- Spray from a turbine runner creeps along the shaft toward the bearings. This part turns with the shaft and throws that water off before it gets there.
- Shaft: 115 mm, plain, 1,000 rpm; runaway 1,800 rpm.
- It works in a chamber 208 across and 49 long, centred on the shaft. The shaft passes both end walls through 119 mm openings, and a hole in the floor drains the chamber.
- Datum: the chamber's wall on the runner's side. The part must stay clear of both walls and of the rim, also when the shaft grows 0.5 mm.
- The chamber is split along the shaft. The part goes on from the shaft's end, before the rotor is lowered in.
- No load but its own spin. Water carries fine sand.
- One on each side of the runner: 40 a year.

Water leaves a spinning disc most readily at a thin, large rim. This one is 186 mm across, so its edge moves at π × 0.186 × 1,000 / 60 = 9.7 m/s, against 6 m/s at the shaft, and 11 mm remains to the chamber's wall.

It is turned in one piece from stainless 304, because it is always wet.

- The flat face looks toward the runner and meets the water that comes through the 119 mm opening.
- The disc tapers from 9 mm thick at the hub to 3 mm at the rim.
- The whole part is 30 mm long, so it stands about 10 mm clear of both end walls.
- The bore is 115.06 mm, which slides on by hand.
- An M8 set screw holds it. The hub is 148 mm across, a wall of 16.5 mm, so a 16 mm screw disappears in it and nothing sticks out to stir the spray.

The model, in build123d:

```python
"""Flinger. z = 0 is its flat face, 10 mm from the chamber's wall on the runner's side; z runs away from the runner."""

from build123d import *

CUT = Mode.SUBTRACT
SHAFT_D = 115
FLINGER_D = 186
FLINGER_W = 30
FLINGER_BORE = SHAFT_D + 0.06
FLINGER_HUB_D, FLINGER_LIP, FLINGER_ROOT, FLINGER_SCREW_AT = 148, 3, 9, 20
CENTRE = [(0, 0)]


def turned(profile, at=Plane.XY, mode=Mode.ADD):
    """Revolves corners (radius, z) or (radius, z, fillet) about the plane's z."""
    with BuildSketch(Plane(at.origin, x_dir=at.x_dir, z_dir=-at.y_dir)) as half:
        add(outline(profile))
    revolve(half.sketch, Axis(at.origin, at.z_dir), mode=mode)


def outline(points):
    """A face with corners (x, y) or (x, y, fillet)."""
    with BuildSketch() as face:
        flat = [p[:2] for p in points]
        turning = sum(a[0] * b[1] - a[1] * b[0] for a, b in zip(flat, flat[1:] + flat[:1]))
        Polygon(*(flat if turning > 0 else flat[::-1]), align=None)
        for point in points:
            if len(point) == 3:
                fillet(face.vertices().sort_by_distance((*point[:2], 0))[0], point[2])
    return face.sketch


def boss(d, z0, z1, places=CENTRE, at=Plane.XY, mode=Mode.ADD):
    with BuildSketch(at.offset(z0)) as rounds:
        with Locations(*places):
            Circle(d / 2)
    extrude(rounds.sketch, z1 - z0, dir=at.z_dir, mode=mode)


def bore(d, z0, z1, places=CENTRE, at=Plane.XY):
    boss(d, z0, z1, places, at, CUT)


inner, hub = FLINGER_BORE / 2, FLINGER_HUB_D / 2
with BuildPart() as flinger:
    turned([(inner, 0), (FLINGER_D / 2, 0), (FLINGER_D / 2, FLINGER_LIP), (hub, FLINGER_ROOT), (hub, FLINGER_W), (inner, FLINGER_W)])
    bore(8, 0, hub, [(0, FLINGER_SCREW_AT)], Plane.YZ)

result = flinger.part
```
